This part ties a drone's wing joiner to its body. The joiner is a carbon tube of 35 mm diameter that runs across the body. A longeron, a 20 mm carbon tube, runs fore and aft with its axis 30 mm below the joiner's. Take the joiner's axis, above the longeron, as datum.

A separate cap covers the tube's upper half. Its two M4 screws stand 24 mm ahead of and behind the axis, and its ears are 6 mm thick. The joiner must come out again.

The part also carries a corner of the payload tray: underside 10 mm below datum, M4 screw 36 mm aft and 7 mm inboard, about 30 N. A landing on one foot puts about 1.8 kN on the joint, up or down. There is one on each longeron, 24 a year, preferably the same piece for left and right.

Two tubes cross here with 2.5 mm between them, so one block holds both: bonded on the longeron, clamped on the joiner. I print it in ASA. A milled block would be stronger, but heavier and dearer.

Upward load goes through the two cap screws, 0.9 kN each. Threads in plastic would creep, so each screw runs into a steel nut in a slot open at the block's end. Beside a slot some 250 mm² of material remain, which makes about 4 MPa across the layers if solid.

The top stops 1 mm below the joiner's axis. That gap lets the screws clamp the tube before the halves meet. The block is 25 mm wide and prints upright, so the longeron's bore has a sloped roof that needs no support.

A 14 mm lug behind takes the tray. It has a hole on each side of the longeron, and only the inboard one gets an insert, so one piece serves both sides.

The model, in FreeCAD:

```python
"""Main saddle."""

import math
import FreeCAD as App
import Part
from FreeCAD import Vector


def sin(degrees):
    return math.sin(math.radians(degrees))


def cos(degrees):
    return math.cos(math.radians(degrees))


def tan(degrees):
    return math.tan(math.radians(degrees))


MAIN_JOINER_D = 35
TUBE_PLAY = 0.2
SADDLE_W = 25
SADDLE_LUG = 14
SADDLE_GAP = 1
PAYLOAD_Z = -10
NUT_SLOT, NUT_SLOT_Z = (7.3, 3.5), -5.5
PAYLOAD_INSET = 7
LONGERON_Z = -30
LONGERON_D = 20


def block(xs, ys, zs):
    return Part.makeBox(abs(xs[1] - xs[0]), abs(ys[1] - ys[0]), abs(zs[1] - zs[0]), Vector(min(xs), min(ys), min(zs)))


def both_sides(half):
    """An outline from its half on +x."""
    return [*half, *((-x, z) for x, z in half[::-1])]


def saddle_ear(d):
    return d / 2 + 6.5


d = MAIN_JOINER_D

ear, half, r = saddle_ear(d), SADDLE_W / 2, (LONGERON_D + TUBE_PLAY) / 2
start = -(ear + 5)
along = Vector(0, 2 * ear + 10 + SADDLE_LUG, 0)

outline = both_sides([(half - 7, LONGERON_Z - half), (half, LONGERON_Z - half + 7), (half, -SADDLE_GAP)])
points = [Vector(x, start, z) for x, z in outline]
block_ = Part.Face(Part.makePolygon(points + points[:1])).extrude(along)
top_edges = [e for e in block_.Edges if e.CenterOfMass.z > -SADDLE_GAP - 0.01 and e.BoundBox.YLength > 1]
block_ = block_.makeFillet(2, top_edges)

# the bore, with a roof that prints
roof = [Vector(x, start, LONGERON_Z + z) for x, z in both_sides([(r * cos(45), r * sin(45)), (r * tan(22.5) - 0.2, r + 0.2)])]
arc = Part.Arc(roof[-1], Vector(0, start, LONGERON_Z - r), roof[0]).toShape()
bore = Part.Face(Part.Wire([arc] + Part.makePolygon(roof).Edges)).extrude(along)

cuts = [
    bore,
    block((-half, half), (ear + 5, 99), (PAYLOAD_Z, 0)),
    Part.makeCylinder(d / 2, SADDLE_W, Vector(-half, 0, 0), Vector(1, 0, 0)),
]
for side in (1, -1):  # each nut slides in from an end
    cuts.append(Part.makeCylinder(4.5 / 2, 12, Vector(0, side * ear, 0), Vector(0, 0, -1)))
    cuts.append(block((-NUT_SLOT[0] / 2, NUT_SLOT[0] / 2), (side * (ear - 4.3), side * (ear + 5)), (NUT_SLOT_Z - NUT_SLOT[1], NUT_SLOT_Z)))
for x in (-PAYLOAD_INSET, PAYLOAD_INSET):  # the inboard one takes the insert
    cuts.append(Part.makeCylinder(5 / 2, 8.5, Vector(x, ear + 5 + SADDLE_LUG / 2, PAYLOAD_Z), Vector(0, 0, -1)))

for tool in cuts:
    block_ = block_.cut(tool)

result = block_.removeSplitter()
Part.show(result)
```
